A brittle ring magnet, 18 x 12 x 2 mm, sits on the piston of an air cylinder and works position switches. Something has to keep it from rattling.
- The magnet lies on a flat shoulder round a hub 11.8 mm across and 3 mm high.
- A flat plate, 18 mm across, is later clamped down on the hub's end.
- Until then the piston is turned upside down during assembly, and the magnet must not fall off.
- The cylinder's bore is 20 mm and must not be touched.
- Surroundings: compressed air and lithium grease, 5 to 50 °C.
- 20,000 a year.

The hub leaves 3 - 2 = 1 mm between magnet and plate. A rubber ring can fill that gap under pressure and also grip the hub, so one piece does both jobs without glue.

I cut it from nitrile sheet, which stands grease, on a steel-rule die. The sheet is 1.2 mm thick, so the plate squeezes it by 0.2 mm and presses the magnet onto its shoulder without risk of cracking it. The hole is 11.5 mm. Stretched over the 11.8 mm hub, it holds the magnet while the piston is inverted. The outside is cut at 17 mm, 1 mm less than the magnet. Squeezed to 1 mm, rubber of exactly 1.2 mm spreads to √(1.2 × (17² - 11.5²) + 11.8²) = 18.1 mm, which clears the bore.

Ordinary sheet, though, can be 0.2 mm thicker or thinner. With an outside equal to the magnet's 18 mm, the same sum gives 20.2 mm for a 1.4 mm sheet, and the washer would rub on the bore; at 1.0 mm nothing presses on the magnet. So the outside is 17 mm and the sheet is ordered at 1.2 ± 0.1 mm. The thickest then spreads to 18.5 mm, or about 19.2 mm at mid-height if its faces stick, and the thinnest is still squeezed by 0.1 mm.

The part in CadQuery (millimetres):

```python
"""Magnet washer."""

import cadquery as cq

WASHER_D = 17  # smaller than the magnet, so that the squeezed rubber stays clear of the 20 bore
WASHER_T, WASHER_BORE = 1.2, 11.5  # sheet of 1.2 +/- 0.1, stretched onto the hub over the magnet, which it keeps there

result = cq.Workplane("XY").circle(WASHER_D / 2).circle(WASHER_BORE / 2).extrude(WASHER_T)
```
